Connect a gearmotor's shaft to a bought hobby wheel. Measure from the gearhead's face, along the shaft.

- Shaft: 11.97 mm across, ends at 32. It has a 4 mm cross hole at 18 and, square to that, a flat from 22 to 32 that lies 5 mm from the axis.
- A fixed seal holder reaches to 9.8; stay clear of it.
- Wheel: a 17 mm hexagon socket, 17.05 across flats, with its mouth at 52 and its floor at 60. An M5 screw comes in from outside through the wheel's centre and reaches 10.5 mm past the floor.
- Torque: 4 N m at peak in both directions, 9 N m in a jam. The wheel carries 28 N at 49, with shocks of up to 450 N.

Direction changes often, so play would soon hammer itself larger. Mud and water reach everything here. Wheels are changed in the field, hubs seldom. Each robot has four, which makes 400 a year.

Torque that reverses all day shouldn't rest on a set screw alone. A 4 mm spring pin through hub and shaft carries it, and an M5 set screw on the shaft's flat takes up the play.

The hub is turned from 6061-T6 bar, then milled and drilled. It runs from 11 to 60 mm, so it clears the seal holder by 1.2 mm and seats on the socket's floor. The bore is 12 mm and 21 deep. Round it the collar is 22 mm across, which leaves a 5 mm wall. In a jam the pin presses on that wall with 9,000 / 17 = 529 N over 5 x 4 mm, or 26 MPa, low for this alloy.

Beyond the collar the bar narrows to 20 mm, just over the hexagon's corners. Six flats are milled there, 16.95 across and 9 mm long, with a 2 mm lead-in so that the wheel finds its way on. The end is drilled 17 mm deep for the M5 thread.

CAD program (CadQuery, mm):

```python
"""Hub. Its inner end is z = 0, 11 mm from the gearhead's face; +z points to the wheel."""

import math

import cadquery as cq

TRACK = 338
HULL_W = 244
SIDE_T = 2
WALL_Y = HULL_W / 2 - SIDE_T
LEAD_IN = 0.5
SHAFT_D = 12
SHAFT_L = 32
MOTOR_FACE_Y = WALL_Y
HUB_D = 22
HUB_NECK_D = 20
HUB_COLLAR_L = 25
HUB_BORE_L = 21
HUB_HEX = 16.95  # fits the 17 mm hexagon of the wheel
HUB_HEX_L = 9
HUB_NOSE = 2  # lead-in for the hexagon
HUB_PIN_D = 4
HUB_PIN_AT = 7
HUB_SET_AT = 16
HUB_DRILL_L = 17
HUB_START = SHAFT_L - HUB_BORE_L  # from the gearhead's face
RIM_SOCKET = (3, 11)  # mouth and floor of the hexagon, from the middle of the tread
HUB_L = TRACK / 2 + RIM_SOCKET[1] - MOTOR_FACE_Y - HUB_START

bore, collar, neck = SHAFT_D / 2, HUB_D / 2, HUB_NECK_D / 2
hub = (
    cq.Workplane("XZ")
    .polyline([(0, HUB_BORE_L), (bore, HUB_BORE_L), (bore, LEAD_IN), (bore + LEAD_IN, 0), (collar - LEAD_IN, 0), (collar, LEAD_IN),
               (collar, HUB_COLLAR_L), (neck, HUB_COLLAR_L + collar - neck), (neck, HUB_L - HUB_NOSE), (neck - HUB_NOSE, HUB_L), (0, HUB_L)])
    .close()
    .revolve(360, (0, 0, 0), (0, 1, 0))
)
hex_cut = (
    cq.Workplane("XY", origin=(0, 0, HUB_L))
    .circle(HUB_D / 2)
    .polygon(6, HUB_HEX / math.cos(math.radians(30)))
    .extrude(-HUB_HEX_L)
)
pin_hole = cq.Workplane("XZ", origin=(0, 0, HUB_PIN_AT)).circle(HUB_PIN_D / 2).extrude(HUB_D / 2 + 1, both=True)
set_hole = cq.Workplane("YZ", origin=(0, 0, HUB_SET_AT)).circle(5 / 2).extrude(HUB_D)  # tapped M5

result = (
    hub.cut(hex_cut)
    .faces(">Z").workplane(origin=(0, 0, HUB_L)).hole(5, HUB_DRILL_L)  # tapped M5
    .cut(pin_hole)
    .cut(set_hole)
)
```
